Each end of a drone's hollow side rails needs closing against rain, and the same piece must carry a motor's speed controller into the rail and hold it against the wall that cools it. The rail is 18 by 26 mm outside with 2 mm corners and a 0.8 mm wall. From its end, on its axis, the controller's middle lies 99 mm in; it is 28 mm long, 13 high and 7 thick, weighs 8 g, and its heat spreader lies on one of the two 26 mm walls. Motor screws are driven from below through 6.2 mm holes, centred across the rail at 5.5 and 30.5 mm from the end, so that path must stay free. Make 800 a year for outdoor use from −10 to 45 °C.

Cap, carrier and clamp become one PA12 piece, because powder printing makes the long tongue and its open frame without a mould.

The cap is a 1.2 mm plate with the rail's outline. A hollow collar behind it enters the rail with 0.15 mm all round for sealant. It is only 2.2 mm deep, since the first screw hole begins 2.4 mm from the end.

A tongue 7 mm wide and 1.5 mm thick runs along the wall opposite the heat spreader. Its inner face is 6.5 mm from the rail's axis, so screws and key pass beside it. Around the 99 mm mark it carries an open frame with 1 mm walls, 20 mm long at the wall and 12 mm at the controller. With a pad of 1 mm silicone foam, the frame fills the space between the rail's wall and the controller's back, and so keeps the spreader on its cooling wall. A frame that reached the controller itself would not press: the rail is 16.4 mm wide inside, controller and frame together would be 16.25 mm, and the 0.15 mm of air that could stay under the spreader costs about 16 °C for each watt. So the frame's face stands back from the controller by 0.5 mm, to take the pad, which sticks on both sides. Squeezed to 0.65 mm, the pad carries the controller in and presses the spreader to the wall. Before that, frame, pad and controller measure 16.75 mm, so the fitter pinches them together at the rail's mouth. The frame's sloped ends give it a longer foot on the rail's wall than at the controller, so that it stands steady.

The part in OpenSCAD (millimetres):

```openscad
// Rail cap. Shuts the rail's end; its tongue carries the speed controller in, and holds the heat spreader to the wall through a foam pad.

$fn = 96;
eps = 0.01;

SKIN = 1.5;
BOND = 0.15;  // glue line
RAIL_W = 18;
RAIL_H = 26;
RAIL_WALL = 0.8;
RAIL_R = 2;
RAIL_END = 207;
ESC_S = 108;
TONGUE_H = 7;
CAP_T = 1.2;
CAP_PANEL = [11, 15];
ESC_T = 7;
PAD_ROOM = 0.5;  // with the glue line's 0.15, squeezes a pad of 1 mm foam to 0.65

inset = RAIL_WALL + BOND;
wall = RAIL_W / 2 - RAIL_WALL - BOND;
deep = RAIL_END - ESC_S;
back = RAIL_WALL + ESC_T + PAD_ROOM - RAIL_W / 2;

module rounded_rect(size, r) {
    offset(r = r) square([size[0] - 2 * r, size[1] - 2 * r], center = true);
}

// Rounded block standing on z = 0, its top edge chamfered by c
module chamfered_block(size, r, h, c) {
    hull()
        for (x = [-1, 1], y = [-1, 1])
            translate([x * (size[0] / 2 - r), y * (size[1] / 2 - r), 0]) {
                cylinder(r = r, h = h - c);
                translate([0, 0, h - c]) cylinder(r1 = r, r2 = r - c, h = c);
            }
}

module plate() {
    difference() {
        chamfered_block([RAIL_W, RAIL_H], RAIL_R, CAP_T, 0.5);
        translate([0, 0, CAP_T - 0.3])
            linear_extrude(0.3 + eps) rounded_rect(CAP_PANEL, 1.5);
    }
}

module plug() {
    size = [RAIL_W - 2 * inset, RAIL_H - 2 * inset];
    difference() {
        translate([0, 0, eps]) mirror([0, 0, 1])
            chamfered_block(size, RAIL_R - inset, 2.2 + eps, 0.4);
        translate([0, 0, -2.2 - eps])
            linear_extrude(2.2 + 3 * eps)
                rounded_rect([size[0] - 2 * SKIN, size[1] - 2 * SKIN], 0.5);
    }
}

module frame_outline() {
    polygon([[wall, -deep - 10], [wall, 10 - deep], [back, 6 - deep], [back, -deep - 6]]);
}

module tongue() {
    rotate([90, 0, 0]) linear_extrude(TONGUE_H, center = true) {
        difference() {
            frame_outline();
            offset(delta = -1) frame_outline();
        }
        translate([wall - SKIN, -deep]) square([SKIN, deep + eps]);
    }
}

union() {
    plate();
    plug();
    tongue();
}
```
